Base of a robot hand's fixed suction face:
- Carries 16 bellows cups underneath, 60 mm in diameter, 95 N each, with G1/4 male threads 9.5 mm long. They form four zones of four, each switched by its own valve.
- One cup in each zone has no check valve. A vacuum sensor must tell whether that cup has sealed, even while the rest of its zone is under vacuum.
- Above lies a flat sealed cover. In each zone the valve opens 75 mm to one side of the centre line and the sensor 80 mm to the other.
- Side plates stand 244 mm apart. Measured from the rear edge, their M6 screws are at 33, 99, 165 and 231 mm and their 8 mm dowels at 49 and 215 mm, all 12 mm above the underside.
- An 8 mm optical sensor looks down between the cups at mid-length, through the cover, 62 mm from the centre line on the valves' side.
- Vacuum to 60 kPa; 50 a year.

The side screws' pitch of 66 mm becomes the zones' pitch, which leaves 6 mm between neighbouring 60 mm cups. Across, the cups stand 62 mm apart, so a row is 246 mm wide.

The plate is 24 mm of 6061-T6 with pockets milled 14 mm deep. That leaves a 10 mm floor, enough for the cups' 9.5 mm threads. Walls of 20 mm between zones take the cover's M6 screws and the optical sensor's hole.

For the sensing, each zone's last cup has a small pocket of its own, joined to the rest only by a groove 1.6 x 1.8 mm. A cup's open 6 mm bore has about ten times that area, so air floods the pocket until the cup seals.

The side threads' drillings stop about 2 mm short of the pockets; that is the thinnest wall, and drilling depth must be held there.

CAD program (FreeCAD, mm):

```python
"""Main manifold."""

import FreeCAD as App
import Part
from FreeCAD import Vector
import math

PITCH = {6: 1}
TAP_DRILL = {6: 5}
DRILL_POINT = math.tan(math.radians(20))  # of a 140 degree drill, per mm of radius

CUP_THREAD = 13.16  # 13.16 is G1/4
ROW_PITCH = 66
CUP_PITCH = 62
GRIP_W = 244
MANIFOLD_T = 24
WEB_W = 20
ZONE_L = 208
ZONE_DEPTH = 14
MAIN_ROWS = 4
EDGE_Y = 111
SENSING_WALL, RESTRICTOR_W, RESTRICTOR_DEPTH = (57, 67), 1.587, 1.8
CARTON_SENSOR_SPOT = (2 * ROW_PITCH, -CUP_PITCH)
CARTON_SENSOR_HOLE = 8.5
DOWEL_D = 8
DOWEL_SET = 11
MANIFOLD_DOWEL_X = (49, 215)


def oblong(x0, x1, y0, y1, z0, z1, r):
    """A block with its upright edges rounded."""
    block = Part.makeBox(x1 - x0, y1 - y0, z1 - z0, Vector(x0, y0, z0))
    upright = [e for e in block.Edges if e.BoundBox.ZLength > (z1 - z0) / 2]
    return block.makeFillet(r, upright)


def tapped(spot, way, size, depth):
    """A blind tapped hole that goes in at spot along way, with its core hole and drill point."""
    core, drilled = TAP_DRILL[size] / 2, depth + 3 * PITCH[size]
    thread = Part.makeCylinder(size / 2, depth, spot, way)
    drill = Part.makeCylinder(core, drilled, spot, way)
    point = Part.makeCone(core, 0, core * DRILL_POINT, spot + way * drilled, way)
    return thread.multiFuse([drill, point]).removeSplitter()


zones = [ROW_PITCH * (k + 0.5) for k in range(MAIN_ROWS)]
webs = [7.5, *(ROW_PITCH * k for k in range(1, MAIN_ROWS)), ROW_PITCH * MAIN_ROWS - 7.5]

plate = oblong(0, ROW_PITCH * MAIN_ROWS, -GRIP_W / 2, GRIP_W / 2, 0, MANIFOLD_T, 4)

# One pocket for each row of cups, and one for each sensing cup.
pockets = [
    oblong(a + WEB_W / 2, b - WEB_W / 2, y0, y1, MANIFOLD_T - ZONE_DEPTH, MANIFOLD_T, 10)
    for a, b in zip(webs, webs[1:])
    for y0, y1 in ((-ZONE_L / 2, SENSING_WALL[0]), (SENSING_WALL[1], ZONE_L / 2))
]
plate = plate.cut(pockets)

# The grooves across the sensing pockets' walls.
restrictors = [
    Part.makeBox(
        RESTRICTOR_W,
        SENSING_WALL[1] - SENSING_WALL[0] + 4,
        RESTRICTOR_DEPTH,
        Vector(x - RESTRICTOR_W / 2, SENSING_WALL[0] - 2, MANIFOLD_T - RESTRICTOR_DEPTH),
    )
    for x in zones
]
plate = plate.cut(restrictors)

# cups
holes = [
    Part.makeCylinder(CUP_THREAD / 2, MANIFOLD_T - ZONE_DEPTH, Vector(x, CUP_PITCH * (j - 1.5), 0))
    for x in zones
    for j in range(4)
]

# lid
holes += [
    tapped(Vector(x, y, MANIFOLD_T), Vector(0, 0, -1), 6, 14)
    for x in webs
    for y in (-EDGE_Y, 0, EDGE_Y)
]

# side taps and side dowels
for side in (1, -1):
    inward = Vector(0, -side, 0)
    y = side * GRIP_W / 2
    holes += [tapped(Vector(x, y, MANIFOLD_T / 2), inward, 6, 12) for x in zones]
    holes += [
        Part.makeCylinder(DOWEL_D / 2, DOWEL_SET + 2, Vector(x, y, MANIFOLD_T / 2), inward)
        for x in MANIFOLD_DOWEL_X
    ]

# sensor
holes.append(Part.makeCylinder(CARTON_SENSOR_HOLE / 2, MANIFOLD_T, Vector(*CARTON_SENSOR_SPOT, 0)))

result = plate.cut(holes).removeSplitter()
Part.show(result)
```
